Drive the swing axis of a robot from a 2 kW servo motor through a single spur mesh. The mating gear has 81 teeth of module 2, 108 mm from the motor's axis; its 18 mm face lies 48 to 66 mm beyond the motor's flange. The motor shaft is 22 mm, with a 6 mm key and an M8 thread in its end; its shoulder stands 6 mm and its tip 55 mm beyond the flange. Motor and pinion go in together through a 110 mm opening. Torque peaks at about 16 N m, at up to 3,700 rpm, reversing all day in grease. We can hob teeth but not grind them. 800 a year.

The centre distance fixes the teeth: 2 × 108 / 2 − 81 = 27, a ratio of 3. The face is 20 mm wide, from 47 to 67 mm, so it overlaps the gear by 1 mm at each side.

The mesh lies mostly past the end of the shaft. A 40 mm hub therefore reaches back to the shaft's shoulder and locates the pinion there. Inside, the 22 mm bore opens to 32 mm just beyond the shaft's tip. A 30 mm end washer sinks into that recess and clamps the pinion with the M8 screw. Under the teeth 8.5 mm of wall remains.

At 16 N m the tooth force is 16 / 0.027 = 590 N, which is light, so wear from constant reversing decides the steel: 16MnCr5, turned, keyseated, hobbed and case-hardened. The bore is ground afterwards, because hardening moves it. The teeth stay as hobbed, thinned by 0.08 mm to give the mesh some backlash.

The model, in build123d:

```python
"""Swing pinion."""

import math
from typing import NamedTuple
from build123d import *

STOCK = 2.5  # machining stock on the castings
LEAD_IN = 0.8  # chamfer at the mouth of a seat
PITCH = {2: 0.4, 3: 0.5, 4: 0.7, 5: 0.8, 6: 1, 8: 1.25, 10: 1.5, 12: 1.75, 16: 2}


class Holes(NamedTuple):
    """Holes that enter at each place, against its z. A blind thread is drilled three pitches deeper."""
    places: list
    d: float
    depth: float
    tapped: bool = False
    through: bool = False
    sink: tuple = ()  # counterbore: diameter, depth
    pitch: float = 0  # if not coarse
    cone: float = 0  # countersink
    reamed: bool = False
    pointed: bool = False  # it meets another drilling with its point


class Slots(NamedTuple):
    """One pass of an end mill at each place, against its z; long is the cutter's way along x."""
    places: list
    d: float
    long: float
    depth: float
    aside: float = 0  # between its way out and its way back


class Seat(NamedTuple):
    """A round seat with its mouth at the place; rough is the hole that is there before."""
    place: Location
    d: float
    depth: float
    rough: float = 0
    lead: float = LEAD_IN


class Flat(NamedTuple):
    """A face at the place, cleared to rise above it: round (size is a diameter) or oblong (length, width, corner)."""
    place: Location
    size: float | tuple
    rough: float = 0
    rise: float = STOCK + 3
    island: float = 0  # a boss that stays in the middle


class Groove(NamedTuple):
    """A round groove in the face at the place; d is that of its middle."""
    place: Location
    d: float
    wide: float
    depth: float


def polar(radius, angle):
    return radius * math.cos(math.radians(angle)), radius * math.sin(math.radians(angle))


def spun(profile):
    """A solid of revolution about z from (diameter, z) corners."""
    return Solid.revolve(Face(Wire.make_polygon([(d / 2, 0, z) for d, z in profile])), 360, Axis.Z)


def cutter(feature):
    """What a machined feature takes away, about its own place."""
    if isinstance(feature, Seat):
        mouth = [(feature.d + 2 * feature.lead, 0), (feature.d, -feature.lead)] if feature.lead else [(feature.d, 0)]
        return spun([(0, 0), *mouth, (feature.d, -feature.depth), (0, -feature.depth)])
    if isinstance(feature, Flat):
        if isinstance(feature.size, tuple):
            return Solid.extrude(oblong(*feature.size), (0, 0, feature.rise))
        return spun([(feature.island, 0), (feature.size, 0), (feature.size, feature.rise), (feature.island, feature.rise)])
    d, depth = feature.d, feature.depth
    if isinstance(feature, Groove):
        return spun([(d - feature.wide, -depth), (d + feature.wide, -depth), (d + feature.wide, 0), (d - feature.wide, 0)])
    if isinstance(feature, Slots):
        return upright(wrap([(way * feature.long / 2, 0, (d + feature.aside) / 2) for way in (-1, 1)]), -depth, 0)
    mouth = [(feature.sink[0], 0), (feature.sink[0], -feature.sink[1]), (d, -feature.sink[1])] if feature.sink else [(d, 0)]
    if feature.cone:
        mouth = [(feature.cone, 0), (d, (d - feature.cone) / 2)]
    end = [(0, -depth - (0.3 * d if feature.pointed or feature.reamed and not feature.through else 0))]
    if feature.tapped and not feature.through:
        pitch = feature.pitch or PITCH[d]
        core, deep = d - pitch, depth + 3 * pitch
        end = [(core, -depth), (core, -deep), (0, -deep - 0.3 * core)]
    return spun([(0, 0), *mouth, (d, -depth), *end])


def machine(*features):
    """Cuts holes, slots, seats, grooves and flats from the part that is being built."""
    add([cutter(f).moved(place) for f in features for place in (f.places if isinstance(f, (Holes, Slots)) else [f.place])], mode=Mode.SUBTRACT)


def tangents(circles):
    """For each circle (x, y, r) of an anticlockwise outline, the angles at which it is met and left; r < 0 is hollow."""
    leaves = [math.atan2(v - y, u - x) - math.acos((r - s) / math.hypot(u - x, v - y))
              for (x, y, r), (u, v, s) in zip(circles, [*circles[1:], circles[0]])]
    return [(a, a + math.copysign(1, r) * ((b - a) * math.copysign(1, r) % math.tau))
            for a, b, (_, _, r) in zip([leaves[-1], *leaves], leaves, circles)]


def wrap(circles, grow=0):
    """The face inside straights and arcs that run round the circles, offset by grow."""
    arcs = [[Vector(x + (r + grow) * math.cos(t), y + (r + grow) * math.sin(t)) for t in (a, (a + b) / 2, b)]
            for (x, y, r), (a, b) in zip(circles, tangents(circles))]
    edges = []
    for arc, following in zip(arcs, [*arcs[1:], arcs[0]]):
        if (arc[0] - arc[2]).length > 1e-6:
            edges.append(Edge.make_three_point_arc(*arc))
        if (arc[2] - following[0]).length > 1e-6:
            edges.append(Edge.make_line(arc[2], following[0]))
    return Face(Wire(edges))


def corners(*points):
    """The circles that round the corners (x, y, radius) of an anticlockwise polygon."""
    circles = []
    for before, (x, y, r), after in zip([points[-1], *points], points, [*points[1:], points[0]]):
        a, b = (Vector(p[0] - x, p[1] - y).normalized() for p in (before, after))
        centre = Vector(x, y) + (a + b).normalized() * r / math.sin(math.radians(a.get_angle(b)) / 2)
        circles.append((centre.X, centre.Y, math.copysign(r, b.cross(a).Z)))
    return circles


def box_of(x0, x1, y0, y1, r):
    return corners((x0, y0, r), (x1, y0, r), (x1, y1, r), (x0, y1, r))


def oblong(long, wide, r):
    return wrap(box_of(-long / 2, long / 2, -wide / 2, wide / 2, r))


def disc(d, x=0, y=0):
    return Face(Wire.make_circle(d / 2, Plane((x, y, 0))))


def upright(face, low, high):
    return Solid.extrude(face.moved(Pos(0, 0, low)), (0, 0, high - low))


class Motor(NamedTuple):
    side: float
    pilot: float
    pilot_h: float
    pcd: float
    bolt: int
    flange: float
    length: float  # of the square body
    cap: float  # the encoder's cap
    cap_h: float
    shaft: float
    shaft_l: float
    key: float
    end_screw: int

    @property
    def shoulder(self):
        """The shaft's shoulder, on which a hub seats, stands 1 proud of the pilot."""
        return self.pilot_h + 1


MOTOR_130 = Motor(130, 110, 5, 145, 8, 12, 167, 88, 40, 22, 55, 6, 8)


class Gear(NamedTuple):
    module: float
    teeth: int
    width: float
    backlash: float


J1_PINION = Gear(2, 27, 20, 0.08)


class Turned(NamedTuple):
    outside: list
    inside: list = []


def turned(shape, *features):
    with BuildPart() as part:
        low, high = shape.outside[0][1], shape.outside[-1][1]
        add(spun([*shape.outside, *(shape.inside[::-1] or [(0, high), (0, low)])]))
        if features:
            machine(*features)
    return part.part


def tip_d(gear):
    return gear.module * (gear.teeth + 2)


def flank(gear):
    """Radius and half the tooth's angle, from root to tip."""
    pitch, alpha = gear.module * gear.teeth / 2, math.radians(20)
    base, root, tip = pitch * math.cos(alpha), pitch - 1.25 * gear.module, pitch + gear.module
    start = max(base, root)

    def half(r):
        a = math.acos(min(base / r, 1))
        return math.degrees((math.pi * gear.module / 2 - gear.backlash) / (2 * pitch) + math.tan(alpha) - alpha - math.tan(a) + a)

    return [(r, half(r)) for r in ([root] if root < base else []) + [start, (start + tip) / 2, tip]]


def gear_face(gear):
    """Involute teeth, one of them on x."""
    side, step, edges = flank(gear), 360 / gear.teeth, []
    for k in range(gear.teeth):
        up, down = [polar(r, k * step - a) for r, a in side], [polar(r, k * step + a) for r, a in side[::-1]]
        edges += [Edge.make_three_point_arc(*up[-3:]), Edge.make_line(up[-1], down[0]), Edge.make_three_point_arc(*down[:3]),
                  Edge.make_line(down[-1], polar(side[0][0], (k + 1) * step - side[0][1]))]
        if len(side) > 3:
            edges += [Edge.make_line(*up[:2]), Edge.make_line(*down[-2:])]
    return Face(Wire(edges))


def toothed(shape, face, low, high, *features):
    """A turned blank with teeth cut between two heights."""
    with BuildPart() as part:
        add(turned(shape, *features))
        add(upright(disc(400), low - 0.01, high + 0.01) - upright(face, low - 1, high + 1), mode=Mode.SUBTRACT)
    return part.part


def keyway(motor):
    """Its width, and how far it reaches from the axis (DIN 6885)."""
    return motor.key, motor.shaft / 2 + 0.47 * motor.key


def keyway_cut(motor, low, high):
    width, reach = keyway(motor)
    return upright(wrap(box_of(0, reach, -width / 2, width / 2, 0)), low, high)


PINION_Z = 47
PINION_END = PINION_Z + J1_PINION.width
SWING_PINION = Turned([(38, MOTOR_130.shoulder), (40, MOTOR_130.shoulder + 1), (40, PINION_Z), (tip_d(J1_PINION) + 0.02, PINION_Z), (tip_d(J1_PINION) + 0.02, PINION_END)],
                      [(MOTOR_130.shaft + 1, MOTOR_130.shoulder), (MOTOR_130.shaft, MOTOR_130.shoulder + 0.5), (MOTOR_130.shaft, MOTOR_130.shaft_l + 1),
                       (32, MOTOR_130.shaft_l + 1), (32, PINION_END)])

with BuildPart() as pinion:
    add(toothed(SWING_PINION, gear_face(J1_PINION), PINION_Z, PINION_END))
    add(keyway_cut(MOTOR_130, 0, PINION_END), mode=Mode.SUBTRACT)

result = pinion.part
```
